Half of the hinge socket that carries a drone's folding arm; its mirror image closes the other side. Datum: fold axis at the middle plane, x outward, y up, z sideways.

- Pivot bolt: 8 mm. The fixed knuckle with its bushes reaches z = 23. A disc spring under the bolt's head squeezes the two halves onto it with 1000 N, which brakes the fold.
- Fixed block: face at x = -12, up to y = 49, receding 0.6 degrees away from the middle. Thrust, 150 N upward at x = 385, must end on it.
- Arm ferrule: 42 mm, axis y = 16, starting at x = 26. A 5 mm dowel at x = 48 stands out to z = 23.5.
- Latch lever: 5 mm thick, on a 6 x 20 mm pin at (36, -17), opening 11 degrees. Its 6 mm spring pushes down from (51, -9). Downward arm loads of 20 N m press on this pin through the lever.
- Folded 76 degrees, the arm lands on rubber pads at z = ±8.2, along (28.5, -24) to (43, -27).
- Motor leads: a plug 24 mm wide and 11 mm high, at y = 22.5, stands out of the block to x = 6. Its three 4.2 mm leads run on through the ferrule and need a clear way.

Outdoors, wet. 4,000 a year.

Thrust gives 57.8 N m, half of it here. A pad from y = 35 to 48, about 12 mm wide in this half, takes 28.9 / 0.0415 = 700 N, or 4.5 MPa. The pad stands 0.8 mm proud and leans with the block's draft, so it meets the face all over. A rib backs it.

So many seats in one piece call for moulding. PA6-GF30 carries the load, and parting on the middle plane lets every pocket draw straight out.

The cheek clears the knuckle by 0.1 mm until the disc spring closes it, and is 4.9 mm thick, with a boss at the pivot. Round the ferrule the shell is 4.5 mm thick and runs to x = 72. The face stops 0.2 mm short of the middle, so three M4 bolts squeeze the ferrule. A 5.05 mm hole for the dowel keeps the arm from turning.

Underneath are the lever's slot, half its pin seat and the spring's pocket. A flat heel meets the rubber pad on this side, and the spring's boss ends the lever's stroke.

CAD program (build123d, mm):

```python
"""Socket head half."""

import math
from functools import cache
from build123d import *

ARM_Z = 455                      # arm axis above the ground
PIVOT_R, PIVOT_DROP = 315, 16    # fold axis: from the centre, and under the arm axis
FOLD_MAX = 76
DRAFT, PIN_DRAFT = 1, 0.6
HINGE_DRAFT = 0.6
HALF_GAP = 0.2
FACE_X, STOP_Y, STOP_W, HOOD_PLAY = -12, (35, 48), 12, 0.8     # the block's face, and the socket's pad that thrust and latch press flat on it
BOLT_SEAT = 8.5
PIVOT_D = 8
FORK_W = 28
FORK_GAP = 23.1
FORK_R = 11
PIVOT_BOSS = 29.5
SOCKET_R, SOCKET_END, HOOD_X, HOOD_TOP = 25.5, 72, 11, 55
SOCKET_BOLTS = ((20.5, 46), (56, 45), (66, -13))
LEVER_AT, LEVER_T, LEVER_PIN_D, LEVER_PIN_L, LEVER_OPEN = (36, -17), 5, 6, 20, 11
BUFFER = (9, 20, 6)
BUFFER_Y = -41
SPRING_X = 15
SPRING_D = 6
SPRING_TOP = -9
TUBE_D = 35
TUBE_WALL = 2
FERRULE_FROM = 26
FERRULE_D = 42
DOWEL_X = 48
DOWEL_L = 8
PEG_HOLE = 5.05
LEG_TOP = 426
LEG_END = 5
LEG_OUTER = (292, 304)


def mix(a, b, t):
    return a + (b - a) * t


def sin(a):
    return math.sin(math.radians(a))


def cos(a):
    return math.cos(math.radians(a))


def tan(a):
    return math.tan(math.radians(a))


def turned(p, a):
    return (p[0] * cos(a) - p[1] * sin(a), p[0] * sin(a) + p[1] * cos(a))


def fourfold(x, y):
    return [(x, y), (-x, y), (-x, -y), (x, -y)]


def outline(points, radius=0):
    """A flat face through points, its corners rounded."""
    area = sum(a[0] * b[1] - b[0] * a[1] for a, b in zip(points, [*points[1:], points[0]]))
    with BuildSketch() as s:
        Polygon(*(points if area > 0 else points[::-1]), align=None)
        if radius:
            fillet(s.vertices(), radius)
    return s.sketch


def pad(sketch, z0, z1, lean=DRAFT):
    """The sketch at height z0, drawn to z1 and narrowing by its draft."""
    way = (0, 0, math.copysign(1, z1 - z0))
    with BuildPart() as p:
        extrude(Pos(0, 0, z0) * sketch, amount=abs(z1 - z0), dir=way)
        if lean:
            draft([f for f in p.faces() if abs(f.normal_at().Z) < 0.5], Plane((0, 0, z0), z_dir=way), lean)
    return p.part


def post(d, at, z0, z1, lean=DRAFT):
    """A round boss or core pin of diameter d at z0, narrowing toward z1."""
    far = d / 2 - abs(z1 - z0) * tan(lean)
    plane = Plane((*at, z0), z_dir=(0, 0, z1 - z0))
    return Solid.make_cone(d / 2, far, abs(z1 - z0), plane) if lean else Solid.make_cylinder(d / 2, abs(z1 - z0), plane)


def cored(d, at, z0, z1):
    """A core pin that tapers from z0 to the diameter d at z1."""
    return post(d + 2 * abs(z1 - z0) * tan(PIN_DRAFT), at, z0, z1, PIN_DRAFT)


def rod(d, a, b):
    return Solid.make_cylinder(d / 2, (Vector(b) - Vector(a)).length, Plane(a, z_dir=Vector(b) - Vector(a)))


def brick(x, y, z):
    return Solid.make_box(x[1] - x[0], y[1] - y[0], z[1] - z[0], Plane((x[0], y[0], z[0])))


def along_x(points, x0, x1):
    """An outline of (y, z) drawn along x."""
    return Solid.extrude((Plane.YZ.offset(x0) * outline(points)).face(), (x1 - x0, 0, 0))


def below(z):
    return brick((-900, 900), (-900, 900), (z - 900, z))


def leg_edge(edge, z):
    return mix(*edge, (LEG_TOP - z) / (LEG_TOP - LEG_END))


AXIS_Y = PIVOT_DROP
LEVER_SLOT = LEVER_T / 2 + 0.4
PIN_PLAY = 0.05
HOOD_FACE = FACE_X + HOOD_PLAY


def half_pad(points, z, radius=0):
    return pad(outline(points, radius), 0, z, HINGE_DRAFT)


def half_post(d, at, z):
    return post(d, at, 0, z, HINGE_DRAFT)


def axial(d, x0, x1):
    return rod(d, (x0, AXIS_Y, 0), (x1, AXIS_Y, 0))


SOCKET_UNDER = AXIS_Y - SOCKET_R
SPRING_AT = LEVER_AT[0] + SPRING_X
LEVER_TOP = -2
LEVER_STOP = turned((SPRING_X + 5.2, LEVER_TOP), LEVER_OPEN)[1] + LEVER_AT[1]  # the spring's boss ends the lever's stroke
HEEL = [turned((leg_edge(LEG_OUTER, ARM_Z - PIVOT_DROP + y) - PIVOT_R + BUFFER[2] - 0.1, y), FOLD_MAX) for y in (BUFFER_Y - 7.5, BUFFER_Y + 7.5)]


def socket_cone(inset, x0, x1):
    return Solid.make_cone(FORK_W - 0.5 - inset, SOCKET_R - 0.2 - inset, x1 - x0, Plane((x0, AXIS_Y, 0), (0, 0, -1), (1, 0, 0)))


def stop_land():
    """The stop pad, carried on through the block's face."""
    return half_pad([(FACE_X - 6, STOP_Y[0]), (FACE_X + 2, STOP_Y[0]), (FACE_X + 2, STOP_Y[1]), (FACE_X - 6, STOP_Y[1])], STOP_W)


@cache
def socket_skin():
    with BuildPart() as hood:
        add(half_pad([(HOOD_FACE, HOOD_TOP), (HOOD_X, HOOD_TOP), (HOOD_X, AXIS_Y + 11), (29, AXIS_Y + 4), (29, AXIS_Y - 5), (6, -8.5), (HOOD_FACE, 2)], FORK_W))
        add(half_post(2 * FORK_R, (0, 0), FORK_W))
        add(along_x([(HOOD_TOP + 12, 0), (HOOD_TOP + 12 - FORK_W - 1, FORK_W + 1), (HOOD_TOP + 12, FORK_W + 1)], -20, 20), mode=Mode.SUBTRACT)
        split(bisect_by=Plane((17, 0, FORK_W), z_dir=(1, 0, 4.5)), keep=Keep.BOTTOM)
        add(stop_land())
        split(bisect_by=Plane((FACE_X, 0, 0), z_dir=(1, 0, tan(HINGE_DRAFT))))     # the pad leans with the block's draft, so that they meet all over
    with BuildPart() as p:
        add(socket_cone(0, HOOD_X - 2, FERRULE_FROM + 4))
        add(Solid.make_cylinder(SOCKET_R, SOCKET_END - FERRULE_FROM, Plane((FERRULE_FROM, AXIS_Y, 0), (0, 0, -1), (1, 0, 0))))
        add(half_pad([(0, -30), (SOCKET_END, -30), (SOCKET_END, 60), (0, 60)], 30), mode=Mode.INTERSECT)
        add(hood.part)
        add(half_post(18.6, (0, 0), PIVOT_BOSS))
        add(half_pad([(HOOD_X - 2, 36), (HOOD_X - 2, HOOD_TOP - 1), (24, HOOD_TOP - 3), (50, 43), (52, 36)], BOLT_SEAT))
        for x, y in SOCKET_BOLTS[1:]:
            add(pad(Pos(x, y + math.copysign(4, AXIS_Y - y)) * outline(fourfold(5, 9), 4.5), 0, BOLT_SEAT, HINGE_DRAFT))
        add(half_pad([(HEEL[1][0], -2), (HEEL[0][0], -2), *HEEL], LEVER_PIN_L / 2 + 2.5, 2))
        add(half_pad([(SPRING_AT - 5.2, LEVER_STOP), (SPRING_AT + 5.2, LEVER_STOP), (SPRING_AT + 5.2, -7), (SPRING_AT - 5.2, -7)], 5.5))
    return p.part


def socket_hollows():
    with BuildPart() as crown:
        add(half_pad([(FACE_X + 4.4, 25), (HOOD_X - 3.5, 25), (HOOD_X - 3.5, HOOD_TOP - 3.5), (FACE_X + 4.4, HOOD_TOP - 3.5)], FORK_GAP - 0.6))
        add(along_x([(HOOD_TOP + 7, 0), (HOOD_TOP + 7 - FORK_W, FORK_W), (HOOD_TOP + 7, FORK_W)], -20, 20), mode=Mode.SUBTRACT)
        add(pad(Pos(0, mix(*STOP_Y, 0.5)) * outline(fourfold(20, 1.9)), FORK_W, -1, HINGE_DRAFT), mode=Mode.SUBTRACT)     # backs the stop pad
    with BuildPart() as throat:
        add(socket_cone(4, HOOD_X - 4, FERRULE_FROM + 2))
        add(half_pad([(0, -30), (FERRULE_FROM - 3, -30), (FERRULE_FROM - 3, 60), (0, 60)], 30), mode=Mode.INTERSECT)
    with BuildPart() as seat:
        add(axial(FERRULE_D, FERRULE_FROM - 1, SOCKET_END + 1))
        add(half_pad([(FERRULE_FROM - 0.25, -30), (SOCKET_END + 5, -30), (SOCKET_END + 5, 60), (FERRULE_FROM - 0.25, 60)], 30), mode=Mode.INTERSECT)
    with BuildPart() as lead_in:
        extrude(Plane.XZ * outline([(FACE_X, 0), (-8, 0), (-8, FORK_GAP), (FACE_X, FORK_GAP + 1.2)]), amount=FORK_R, both=True)
    return [half_pad([(-14, -30), (19, -30), (25.5, -8), (24, 0), (HOOD_X + 1, 7), (HOOD_X - 3.5, 12), (HOOD_X - 3.5, 31), (-14, 31)], FORK_GAP),
            half_pad([(7, 7), (15, 3), (22.5, 8.5), (22.5, 20), (7, 24)], FORK_GAP - 0.6), *(cored(2, (LEVER_AT[0] + x, LEVER_AT[1] + y), 0, LEVER_PIN_L / 2) for x, y in ((3.3, -5.8), (-4.3, -4.5))),
            *(half_pad([(x + u, y + v + math.copysign(2.2, AXIS_Y - y)) for u, v in fourfold(2.4, 2.4)], BOLT_SEAT - 3.2, 0.8) for x, y in SOCKET_BOLTS),
            lead_in.part, crown.part, throat.part, seat.part, axial(TUBE_D, FERRULE_FROM - 5, FERRULE_FROM + 1), post(PEG_HOLE, (DOWEL_X, AXIS_Y), 0, DOWEL_FROM + DOWEL_L + 0.2, 0),
            half_pad([(25.5, 40), (49.5, 40), (25.5, 49.2)], BOLT_SEAT - 3.2, 0.6), half_pad([(5, 44.6), (15.6, 42.4), (15.6, 48.5), (17.5, 50.4), (5, 51)], BOLT_SEAT - 3.2, 0.8),
            half_pad([(LEVER_AT[0] - 3.5, -11.4), (LEVER_AT[0] + 3.5, -11.4), (LEVER_AT[0] + 3.5, -7), (LEVER_AT[0] - 3.5, -7)], LEVER_PIN_L / 2 - 0.5, 1),
            brick((LEVER_AT[0] - 12, LEVER_AT[0] + 8), (-30, SOCKET_UNDER), (0, LEVER_SLOT)),
            rod(SPRING_D + 0.6, (SPRING_AT, -20, 0), (SPRING_AT, SPRING_TOP, 0)), post(LEVER_PIN_D + PIN_PLAY, LEVER_AT, 0, LEVER_PIN_L / 2 + 0.3, 0),
            post(PIVOT_D + PIN_PLAY, (0, 0), 0, PIVOT_BOSS, 0), *(cored(4.5, at, 0, BOLT_SEAT) for at in SOCKET_BOLTS)]


TUBE_BORE = TUBE_D - 2 * TUBE_WALL
DOWEL_FROM = TUBE_BORE / 2
skin = socket_skin()
hollows = socket_hollows()
side = 1
pegs = ()

with BuildPart() as p:
    add(skin)
    for hollow in (*hollows, below(HALF_GAP)):
        add(hollow, mode=Mode.SUBTRACT)
    for peg in pegs:
        add(peg)
    if side < 0:
        mirror(about=Plane.XY, mode=Mode.REPLACE)

result = p.part
```
